Trouser cloth must be kept out of a small screw-and-link drive on the outside of a prosthetic leg, by a cover that comes off for greasing; 36 are needed a year. Measured outward from the screw's axis, and up or down from the fixed pivots, the aluminium frame's face is at 4 mm, up to 36 mm wide, from 6.5 up to 28 down, below which two rails carry on at the same level; a raised land 29 mm wide reaches 4.8 mm between 1 and 19 down, and a sliding key 12 mm wide reaches 6.2 mm and sweeps from 5 to 20 down. The frame, 9 mm thick, offers two 2 mm holes 15.5 mm either side at 3.5 up, an M2 thread on the centreline at 3 up, in its back wall, from 3 to 5 mm behind the axis, and an opening 19.6 mm wide from 19 to 25 down. In the opening a bearing 8 mm across sits round the screw from 21.5 to 25 down, just level with the frame's face. The cover should stay within 12 mm of the axis.

The cover only meets cloth and light knocks, and its inside has several levels, so it is sintered in PA12 and dyed, with no tool to pay for.

Its crown is about 9.4 mm from the screw's axis and falls to 6.5 at the lower end, with an arched back. The lower end stands 2.5 mm above the rails, and left square it would catch cloth, so its outer edge is rounded to 2 mm, from 0.8 mm above them. The fixing screw's head is 2 mm high on its seat at 5.2, and a brow that fell to 5.2 at its top end would leave the head's upper edge standing 1.1 mm out. The brow therefore ends at 7 mm from the axis, which sinks the head by about 0.3 mm there, and its edge is rounded to 1 mm. Inside, pockets follow the raised land and the key's sweep with 0.35 mm of play. Over the key's lowest position about 1.2 mm of wall is left.

Two pegs of 1.7 mm in the 2 mm holes locate the top, and one M2 x 10 screw, long enough to reach the thread in the frame's back wall, holds it. At the bottom two legs pass through the frame's opening and hook behind it with 0.65 mm barbs. They taper from 2.2 to 1.1 mm, to bend along their length and not only at the root, and the barbs are ramped both ways, so the cover pulls off once the screw is out.

The model, in build123d:

```python
"""Cover."""

import math
from build123d import *

SIDES = (-1, 1)
LINK = 20  # between the long link's end pins; the short link is half as long
LINK_T = 2.5
LINK_PLAY = 0.1
NUT_W = 14
NUT_H = 6
WAY_X = (3, 4.8)
WAY_PLAY = (0.05, 0.1)
WAY_W = 29
WAY_Z = (-19, -1)
KEY_W = 12
KEY_H = 4
KEY_T = 1.3
GROOVE_X = (WAY_X[0] - WAY_PLAY[0], WAY_X[1] + WAY_PLAY[1])
NUT_FRONT = GROOVE_X[1] + KEY_T
LONG_Y = NUT_W / 2 + LINK_PLAY
SHORT_Y = LONG_Y + LINK_T + LINK_PLAY
MOUNT_R = 3.6


def nut_drop(reach):
    """How far the nut, which carries the key, stands below the fixed pivots when the long link's far end is `reach` from the screw's axis."""
    return math.sqrt(LINK ** 2 - reach ** 2)


FRAME_IN = -5
FRAME_OUT = 4
FRAME_TOP = 6.5
HEAD_W = 36
RAILS_W = 28
BAR_TOP, BAR_END = -25, -28  # the lower bar
BOSS_END = -4
THROAT_W = 2 * (SHORT_Y + 0.1)
PEG_D, PEG_L, PEG_Y, PEG_Z = 2, 2, 15.5, 3.5
COVER_M = 2
COVER_SCREW_X = 5.2
COVER_SCREW_Z = 3
COVER_SIDE = [(7, FRAME_TOP), (9.2, -1), (9.5, -10), (6.5, BAR_END)]  # the crown, seen from the side; its brow ends high enough to sink the screw's head
COVER_END_R = (1, 2)  # the outer edges of its upper and lower end, rounded for cloth to slide over
COVER_EDGE, COVER_TAPER, COVER_PLAY = 7, -15, 0.35
LEG_T, LEG_TIP, LEG_Z, BARB = 2.2, 1.1, (-23.3, -21.3), 0.65  # the cover's tapered snap legs, ramped both ways
THRUST_D = 8


def axes(origin, z_dir, x_dir):
    return Plane(origin, x_dir=x_dir, z_dir=z_dir).location


def rod(diameter, z0, z1, at=(0, 0)):
    """A cylinder along z from z0 to z1."""
    return Solid.make_cylinder(diameter / 2, abs(z1 - z0), Plane((*at, min(z0, z1))))


def mirrored(half):
    return [*half, *[(-y, z) for y, z in reversed(half)]]


def frame_ways(play=0.0):
    """The frame's raised land, larger by `play` on every side."""
    with BuildSketch() as ways:
        with Locations((0, sum(WAY_Z) / 2)):
            RectangleRounded(WAY_W + 2 * play, WAY_Z[1] - WAY_Z[0] + 2 * play, 1)
    return ways.sketch


COVER_SCREW = axes((COVER_SCREW_X, 0, COVER_SCREW_Z), (1, 0, 0), (0, 1, 0))

crown = max(x for x, _ in COVER_SIDE)
with BuildPart() as cover:
    with BuildSketch(Plane.YZ.offset(FRAME_OUT)) as plan:
        Polygon(*mirrored([(RAILS_W / 2, BAR_END), (HEAD_W / 2, COVER_TAPER), (HEAD_W / 2, FRAME_TOP)]), align=None)
        fillet(plan.vertices().filter_by(lambda v: v.Y > BAR_END + 1), 3)
    extrude(amount=crown)
    with BuildSketch(Plane.XZ) as side_view:
        Polygon((0, BAR_END), *COVER_SIDE[::-1], (0, FRAME_TOP), align=None)
        fillet(side_view.vertices().sort_by(Axis.X)[-1], 40)
        for end, radius in zip((COVER_SIDE[0], COVER_SIDE[-1]), COVER_END_R):
            fillet(side_view.vertices().sort_by_distance(end)[0], radius)
    extrude(amount=HEAD_W, both=True, mode=Mode.INTERSECT)
    with BuildSketch():
        with BuildLine():
            arch = ThreePointArc((COVER_EDGE, -HEAD_W / 2 - 1), (crown + 0.3, 0), (COVER_EDGE, HEAD_W / 2 + 1))
            Polyline(arch @ 1, (0, HEAD_W / 2 + 1), (0, -HEAD_W / 2 - 1), arch @ 0)
        make_face()
    extrude(amount=40, both=True, mode=Mode.INTERSECT)
    with BuildSketch(Plane.YZ.offset(FRAME_OUT)):
        add(frame_ways(COVER_PLAY))
        with Locations((0, BAR_TOP + 0.7)):  # over the thrust bearing
            Rectangle(THRUST_D + 2, WAY_Z[0] - BAR_TOP, align=(Align.CENTER, Align.MIN))
    extrude(amount=WAY_X[1] + COVER_PLAY - FRAME_OUT, mode=Mode.SUBTRACT)
    with BuildSketch(Plane.YZ.offset(FRAME_OUT)):  # over the nut's key, from stop to stop
        low, high = -nut_drop(MOUNT_R - FRAME_IN) - KEY_H / 2, BOSS_END - (NUT_H - KEY_H) / 2
        with Locations((0, (low + high) / 2)):
            Rectangle(KEY_W + 2 * COVER_PLAY, high - low + 2 * COVER_PLAY)
    extrude(amount=NUT_FRONT + COVER_PLAY - FRAME_OUT, mode=Mode.SUBTRACT)
    add([COVER_SCREW * rod(COVER_M + 0.4, -3, 0), COVER_SCREW * rod(4.3, 0, 6)], mode=Mode.SUBTRACT)
    with BuildSketch(Plane.YZ.offset(FRAME_OUT)):
        with Locations([(side * PEG_Y, PEG_Z) for side in SIDES]):
            Circle(PEG_D / 2 - 0.15)
    extrude(amount=-PEG_L)
    y, hook = THROAT_W / 2 - 0.1, FRAME_IN + 0.05
    with BuildSketch(Plane.XY.offset(LEG_Z[0])):
        Polygon((FRAME_OUT, y - LEG_T), (FRAME_OUT, y), (hook, y), (hook - BARB, y + BARB), (hook - BARB - 0.4, y + BARB), (hook - BARB - 2, y - 0.2),
                (hook - BARB - 2, y - LEG_TIP), (hook, y - LEG_TIP), align=None)
        mirror(about=Plane.XZ)
    extrude(amount=LEG_Z[1] - LEG_Z[0], dir=(0, 0, 1))

result = cover.part
```
